- Purpose: close the chain-wheel pocket in the back of a blind motor, and keep a slack bead chain on its wheel. The user opens it to change the wheel.
- Datum: unit's centre line X, bottom face Y, back face Z forward (mm).
- Pocket: X ±19.1, Y 105.5 to 158.1, upper corners R6; floor at Z 11.5, 1.6 thick. Side rests carry the cover at Z 1.5.
- Openings in that floor that the cover may use: 10 wide at X ±9.5, from Y 105.6 to 107.8; and X ±4.2 to ±8.8, Y 152 to 157.8. Behind them the gear case stands at Z 15.
- Wheel: axis at Y 140, 29 across, Z 1.8 to 10.8; its hub may touch the cover.
- Chain: 4.5 beads on a radius of 11.5, middle at Z 6.3, leaving through a notch in the top wall, X ±15.7, open from the back to Z 9.6. The wall's outer face is at Y 159.6 at the back. Beads up to 6 must pass.
- It must not stand out behind Z 0.
- Quantity: 100,000 a year.

A flat lid would close the pocket, but slack beads could still climb off the wheel. So the 1.5 plate carries a shroud, 1.2 thick, with an inner radius of 15.6. That is 1.1 outside the wheel's rim. A 4.5 bead reaches out to about 13.7, so it can lift only 1.9 and stays between the wheel's ribs.

At the top, the cover closes the notch from behind up to Z 3.0. This leaves 6.6 for beads of 6. A block 7 wide parts the two runs.

A raised disc stands 0.15 short of the hub and keeps the wheel on its shaft.

Four catches reach through the pocket floor: two 9 wide at the bottom and two narrower ones at the top. They make opening possible without screws. ABS lets them flex, and moulding forms shroud and catches in one shot, with slides for the barbs.

CAD program (FreeCAD, mm):

```python
"""Wheel cover."""

import math
import FreeCAD as App
import Part
from FreeCAD import Vector

WIDTH = 42
HEIGHT = 160
CORNER = 8
SEAM = 37
WALL = 1.6
RIM = 1.45
DRAFT = 0.6  # degrees
SLOPE = math.tan(math.radians(DRAFT))
PLAY = 0.2  # between mouldings that slide
RIB = 1.2
RIM_IN = SEAM * SLOPE + RIM  # from the motor unit's outline at Z 37 to the inside of its back rim
BARB = 0.5
LATCH_PLAY = 0.15  # behind a barb that has sprung in
AXLE_Y = 140
POCKET_Y, POCKET_Z = 105.5, 11.5
FLOOR_IN = POCKET_Z + WALL
LID_T = 1.5
CHAIN_Z = 6.3
SLOT_IN, SLOT_OUT, SLOT_W = 3.5, 15.6, 6.6  # the two chain slots in the top pass beads of 6
FOOT_X, FOOT_W = 9.5, 9  # the cover's lower catches
EAR_X, EAR_Y, EAR_W, EAR_T, EAR_BARB = 8.7, 155.4, 4.2, 1.8, 0.7  # its upper catches, which also lead the beads into the wheel
CATCH_L = 1.5
SHROUD_R = SLOT_OUT  # 1.1 outside the wheel's rim: no bead of a slack run can leave its ribs
AXLE = Vector(0, AXLE_Y, 0)
HUB_D = 10


def outline(inset, height):
    """The motor unit's outline as seen from the front, at Z 37, where it is widest."""
    box = Part.makeBox(WIDTH - 2 * inset, HEIGHT - 2 * inset, height, Vector(inset - WIDTH / 2, inset, 0))
    return box.makeFillet(CORNER - inset, [e for e in box.Edges if e.BoundBox.ZLength > height / 2])


def slab(x0, x1, y0, y1, root, tip):
    """A rib, pad or pocket that narrows from its root level to its tip level."""
    x, y = abs(x1 - x0) / 2, abs(y1 - y0) / 2
    inset = (tip - root) * SLOPE
    # the wedge narrows along Y, so it is stood up along Z
    wedge = Part.makeWedge(-x, 0, -y, inset - y, inset - x, x, tip - root, y, y - inset, x - inset)
    wedge.rotate(Vector(0, 0, 0), Vector(1, 0, 0), 90)
    return wedge.translated(Vector((x0 + x1) / 2, (y0 + y1) / 2, root))


def post(d, root, tip):
    """A round boss or cored hole about Z, d across at its root."""
    return Part.makeCone(d / 2, d / 2 - abs(tip - root) * SLOPE, tip - root, Vector(0, 0, root))


def bar(points, push):
    """A section pushed out equally to both sides, over the length of push."""
    face = Part.Face(Part.makePolygon(points + points[:1]))
    return face.translated(push * -0.5).extrude(push)


slot_x, top, catch = SLOT_OUT - PLAY, HEIGHT - SEAM * SLOPE, FLOOR_IN + LATCH_PLAY
foot_y = POCKET_Y + PLAY

cover = outline(RIM_IN + 0.15, LID_T)
cover = cover.cut(Part.makeBox(2 * WIDTH, 2 * foot_y, LID_T, Vector(-WIDTH, -foot_y, 0)))
cover = cover.fuse(Part.makeBox(2 * slot_x, 4, LID_T, Vector(-slot_x, top - 4, 0)))
cover = cover.fuse(slab(-slot_x, slot_x, top - WALL, top, LID_T, CHAIN_Z - SLOT_W / 2))  # closes the chain notch from behind
cover = cover.removeSplitter().common(outline(SEAM * SLOPE, CHAIN_Z))

parts = [slab(-SLOT_IN, SLOT_IN, top - WALL, top, LID_T, CHAIN_Z + SLOT_W / 2 - PLAY)]  # parts the two runs

# shroud: leads the beads in, and keeps them in the wheel all round its lower half
shroud_top = CHAIN_Z + SLOT_W / 2
shroud_h = shroud_top - LID_T
inset = shroud_h * SLOPE
base, up = AXLE + Vector(0, 0, LID_T), Vector(0, 0, 1)
outer = Part.makeCone(SHROUD_R + RIB, SHROUD_R + RIB - inset, shroud_h, base, up, 180)
inner = Part.makeCone(SHROUD_R, SHROUD_R + inset, shroud_h, base, up, 180)
shroud = outer.cut(inner)
shroud.rotate(AXLE, up, 180)
parts.append(shroud)
above_axle = Part.makeBox(2 * WIDTH, WIDTH, WIDTH, Vector(-WIDTH, AXLE_Y, 0))
for s in (-1, 1):
    leg = slab(s * SHROUD_R, s * (SHROUD_R + RIB), AXLE_Y - RIB, EAR_Y - EAR_W / 2, LID_T, shroud_top)
    parts.append(leg.common(above_axle))

parts.append(post(HUB_D, LID_T, LID_T + 0.15).translated(AXLE))  # the hub runs against this disc

for s in (-1, 1):
    parts.append(slab(s * FOOT_X - FOOT_W / 2, s * FOOT_X + FOOT_W / 2, foot_y, foot_y + RIB + 0.2, LID_T, catch + CATCH_L))
    barb = [(foot_y + 0.3, catch), (foot_y - BARB, catch), (foot_y - BARB, catch + 0.4), (foot_y + 0.3, catch + CATCH_L)]
    parts.append(bar([Vector(s * FOOT_X, y, z) for y, z in barb], Vector(FOOT_W - 1, 0, 0)))
    parts.append(slab(s * (EAR_X + 0.1 - EAR_T), s * (EAR_X + 0.1), EAR_Y - EAR_W / 2, EAR_Y + EAR_W / 2, LID_T, catch + CATCH_L))
    barb = [(EAR_X - 0.2, catch - 0.25), (EAR_X + EAR_BARB, catch + 0.45), (EAR_X + EAR_BARB, catch + 0.6), (EAR_X - 0.2, catch + CATCH_L)]
    parts.append(bar([Vector(s * x, EAR_Y, z) for x, z in barb], Vector(0, EAR_W - 0.6, 0)))

result = cover.multiFuse(parts).removeSplitter()
Part.show(result)
```
